A gas-loaded cylinder balances the weight of a robot arm. Its tube has to be joined to the pivot eye behind it.

Along the cylinder's axis, from the pivot's centre:
- eye: neck ends at 80, threaded M35 x 1.5, 27 deep;
- lock ring: M35 x 1.5, 12 thick, against the neck;
- tube: Ø70 outside, starts at 112, threaded M63 x 1.5 inside as far as 134;
- piston: comes back to 131.7.

The tube must be turned to the right angle in the eye at assembly, then locked. The space behind the piston breathes through the eye's hollow neck. The joint carries pull only, 35 kN in normal work and 71 kN when the relief disc bursts. What shows must not rust in a damp shop. One per arm, 1,500 a year.

Two threads on one axis, with a collar between, make this a turned piece. S355 is enough: the weakest section is the undercut behind the M35 thread, 32.6 outside and 6 inside, or 806 mm². At 71 kN that is 88 MPa.

The collar is Ø70 like the tube, from 96 to 112, and the tube is done up hard against it. The M63 thread then fills the tube as far as 130, which leaves 1.7 mm to the piston.

The M35 thread runs from 56 to 92. That puts 24 mm into the eye and leaves room for the lock ring, so the whole cylinder can be turned to its angle before the ring is tightened.

A 6 mm hole through the middle lets the air in and out. A radial hole in the collar, 6 wide and 7 deep, takes a hook spanner. Paint protects what shows.

The part in build123d (millimetres):

```python
"""End plug."""

import math
from typing import NamedTuple
from build123d import *

STOCK = 3  # machining stock on cast faces
LEAD = 0.8  # lead-in chamfer of seats
PRESS = 0.02  # interference of press fits, on the diameter
WAYS = {"+X": (1, 0, 0), "-X": (-1, 0, 0), "+Y": (0, 1, 0), "-Y": (0, -1, 0), "+Z": (0, 0, 1), "-Z": (0, 0, -1)}
PITCH = {2.5: 0.45, 3: 0.5, 4: 0.7, 5: 0.8, 6: 1, 8: 1.25, 10: 1.5, 12: 1.75, 16: 2, 20: 2.5, 24: 3}
PRESSURE_ANGLE, BACKLASH = math.radians(20), 0.08  # each tooth is thinned by the backlash


def facing(way, x=0, y=0, z=0):
    """A plane through a point that looks along one of the axes."""
    return Plane((x, y, z), x_dir=(0, 1, 0) if "X" in way else (1, 0, 0), z_dir=WAYS[way])


def polar(r, angle, centre=(0, 0)):
    return centre[0] + r * math.cos(math.radians(angle)), centre[1] + r * math.sin(math.radians(angle))


def outline(points):
    """A closed polygon; a third number rounds that corner."""
    with BuildSketch() as sketch:
        Polygon(*[p[:2] for p in points], align=None)
        for p in points:
            if len(p) > 2:
                fillet(sketch.vertices().sort_by_distance((*p[:2], 0))[0], p[2])
    face = sketch.sketch.face()
    return face if face.normal_at().Z > 0 else -face


def spun(profile, at=Plane.XY):
    """A profile of (radius, height) points revolved about the plane's normal."""
    return Solid.revolve(Plane.XZ * outline(profile), 360, Axis.Z).moved(at.location)


def prism(face, low, high, at=Plane.XY):
    return Solid.extrude(at.offset(low) * face, at.z_dir * (high - low))


class Bore(NamedTuple):
    """A round seat, or with no depth a faced ring: cleared from over above its mouth to depth below it."""
    at: Plane
    d: float
    depth: float = 0
    cored: float = 0  # the diameter that is open before the cut
    over: float = 0
    lead: float = 0

    def cutters(self):
        r, c = self.d / 2, self.lead
        mouth = [(r, -c), (r + c, 0), (r + c, self.over + 0.01)] if c else [(r, self.over + 0.01)]
        return [spun([(0, -self.depth), (r, -self.depth), *mouth, (0, self.over + 0.01)], self.at)]


class Holes(NamedTuple):
    """Drilled holes; with a pitch they are tapped to depth and drilled three pitches further."""
    at: Plane
    spots: list
    d: float
    depth: float
    pitch: float = 0
    over: float = 0
    flat: bool = False  # a counterbore or a spot face
    reamed: bool = False
    pointed: bool = False  # the drill's point is drawn, where it runs into another cut

    @property
    def drill(self):
        return round((self.d - self.pitch) * 10 + 0.01) / 10

    def cutters(self):
        r, core, end = self.d / 2, self.drill / 2, -self.depth - 3 * self.pitch
        floor = [(core, end), (core, -self.depth)] if self.pitch else []
        hole = spun([(0, end - 0.6 * core * self.pointed), *floor, (r, -self.depth), (r, self.over + 0.01), (0, self.over + 0.01)])
        return [hole.moved(place) for place in self.places()]

    def places(self, lift=0):
        return [self.at.location * Pos(x, y, lift) for x, y in self.spots]

    def threads(self):
        return [{"male": False, "d": self.d, "pitch": self.pitch, "from": list(a.position), "to": list(b.position)}
                for a, b in zip(self.places(), self.places(-self.depth))]


class Round(NamedTuple):
    """A turned piece along Z from start: outside and bore are steps of (diameter, the height where it ends)."""
    start: float
    outside: list
    bore: list = []
    edge: float = 0.5

    def side(self, steps, way):
        """The points along one side, with every outer corner chamfered; way is 1 outside and -1 in the bore."""
        points, low = [], self.start
        for k, (d, high) in enumerate(steps):
            r = d / 2
            drops = (max(0, way * (d - steps[j][0]) / 2) if 0 <= j < len(steps) else math.inf for j in (k - 1, k + 1))
            before, after = ((drop if drop < self.edge + 0.45 else self.edge) * (d > 0) for drop in drops)
            points += [(r - way * before, low), (r, low + before), (r, high - after), (r - way * after, high)]
            low = high
        return [p for k, p in enumerate(points) if k == 0 or math.dist(p, points[k - 1]) > 1e-6]

    @property
    def end(self):
        return self.outside[-1][1]

    def section(self):
        return Plane.XZ * outline(self.side(self.outside, 1) + self.side(self.bore or [(0, self.end)], -1)[::-1])


class Teeth(NamedTuple):
    """Involute spur teeth between two heights, 20 degrees, with a tooth on +X."""
    module: float
    count: int
    low: float
    high: float

    @property
    def tip(self):
        return self.module * (self.count + 2)

    def apart(self, other):
        return self.module * (self.count + other.count) / 2

    def ratio(self, follower):
        return -self.count / follower.count

    def half_angle(self, r):
        """Half a tooth's thickness at a radius, in degrees."""
        involute = lambda a: math.tan(a) - a
        base = self.module * self.count / 2 * math.cos(PRESSURE_ANGLE)
        return math.degrees((math.pi / 2 - BACKLASH / self.module) / self.count + involute(PRESSURE_ANGLE) - involute(math.acos(min(1, base / r))))

    def face(self, beyond=0):
        """The toothed outline; beyond lets the flanks run on past the tips."""
        root, tip = self.module * (self.count / 2 - 1.25), self.tip / 2 + beyond
        foot = max(root, self.module * self.count / 2 * math.cos(PRESSURE_ANGLE))
        foot = foot if foot > root + 0.1 else root
        step, edges = 360 / self.count, []
        for k in range(self.count):
            spot = lambda r, way: polar(r, k * step + way * self.half_angle(r))
            for way in (-1, 1):
                edges.append(Edge.make_three_point_arc(spot(foot, way), spot((foot + tip) / 2, way), spot(tip, way)))
                edges += [Edge.make_line(spot(root, way), spot(foot, way))] if foot > root else []
            edges.append(Edge.make_three_point_arc(spot(tip, -1), polar(tip, k * step), spot(tip, 1)))
            edges.append(Edge.make_three_point_arc(spot(root, 1), polar(root, (k + 0.5) * step), polar(root, (k + 1) * step - self.half_angle(root))))
        face = Face(Wire(edges))
        return face if face.normal_at().Z > 0 else -face

    def cutters(self):
        return [prism(Face(Wire.make_circle(self.tip / 2 + 2), [self.face(0.05).outer_wire()]), self.low, self.high)]

    @property
    def socket_bore(self):
        return self.module * (self.count - 1.6)

    def socket(self):
        """The corners of the broached socket that takes these teeth as a spline; its flanks are straight."""
        m, r = self.module, self.module * self.count / 2
        return [polar(r + h * m, 360 * k / self.count + way * math.degrees(m * (math.pi / 4 - h * math.tan(PRESSURE_ANGLE)) / r))
                for k in range(self.count) for way, h in ((-1, -1), (-1, 1.2), (1, 1.2), (1, -1))]


def plain(at, d, depth, over=0, spots=((0, 0),), **how):
    return Holes(at, list(spots), d, depth, 0, over, **how)


def machine(*features):
    """Cuts the features from the piece that is being built."""
    add([cutter for feature in features for cutter in feature.cutters()], mode=Mode.SUBTRACT)


def nipple_holes(at, wall):
    return {"grease way": plain(at, 3, wall, pointed=True), "grease nipple": Holes(at, [(0, 0)], 6, 7, PITCH[6], pointed=True)}


def radial(r, angle, z):
    """A plane that looks outward from the Z axis."""
    return Plane(Rot(0, 0, angle) * Pos(r, 0, z) * Rot(0, 90, 0))


EYE_WIDTH = 48
PIVOT_PIN_D = 48


class Shaft(NamedTuple):
    """A turned piece with what is cut into it afterwards."""
    blank: Round
    teeth: Teeth = None
    keys: tuple = ()  # keyways on its outside
    slot: tuple = ()  # a keyway in its bore: key, bore, from, to
    ground: tuple = ()  # the diameters that are ground
    grooves: tuple = ()
    socket: tuple = ()  # a broached socket: its corners, from, to
    land: tuple = ()  # where a lip seal runs, hardened by induction: diameter, from, to


BARREL_D = 70
BARREL_X = (112, 412)
BARREL_THREAD = (63, 1.5)
PISTON_X = 133
RELIEF = 4
NEEDLES = PIVOT_PIN_D, 62, 40
STUD = 24
LOCK_RING_T = 12


class Eye(NamedTuple):
    """A cast eye about Z; its neck points along +X."""
    r: float
    neck: float
    reach: float
    thread: tuple
    nipple: float  # the angle of its grease nipple

    @property
    def nipple_at(self):
        return radial(self.r, self.nipple, 0)

    @property
    def grease_holes(self):
        return nipple_holes(self.nipple_at, self.r - NEEDLES[1] / 2 + 1)

    def cuts(self):
        end = facing("+X", self.reach)
        return ({"face": Bore(Plane.XY.offset(EYE_WIDTH / 2), 2 * self.r + 2, 0, 54, STOCK + 1), "bore": Bore(Plane.XY.offset(EYE_WIDTH / 2), NEEDLES[1] - PRESS, EYE_WIDTH + 1 + STOCK, 54, lead=LEAD)},
                {"back": Bore(facing("-Z", z=-EYE_WIDTH / 2), 2 * self.r + 2, 0, NEEDLES[1], STOCK + 1)},
                {"end of the neck": Bore(end, self.neck + 4, 0, 0, STOCK), "thread": Holes(end, [(0, 0)], self.thread[0], STUD + 3, self.thread[1])})


REAR_EYE = Eye(62, BARREL_D, 80, (35, 1.5), 90)
PLUG_SHOULDER = REAR_EYE.reach + LOCK_RING_T + RELIEF
END_PLUG = Shaft(Round(REAR_EYE.reach - STUD, [(REAR_EYE.thread[0], PLUG_SHOULDER - RELIEF), (REAR_EYE.thread[0] - 2.4, PLUG_SHOULDER), (BARREL_D, BARREL_X[0]),
                                               (BARREL_THREAD[0] - 2.4, BARREL_X[0] + RELIEF), (BARREL_THREAD[0], PISTON_X - 3)], [(6, PISTON_X - 3)], 1))
PLUG_SPANNER, RING_SPANNER = (plain(radial(BARREL_D / 2, -90, z), 6, 7, pointed=True) for z in ((PLUG_SHOULDER + BARREL_X[0]) / 2, LOCK_RING_T / 2))  # for a hook spanner

with BuildPart() as plug:
    revolve(END_PLUG.blank.section(), Axis.Z)
    machine(PLUG_SPANNER)

result = plug.part
```
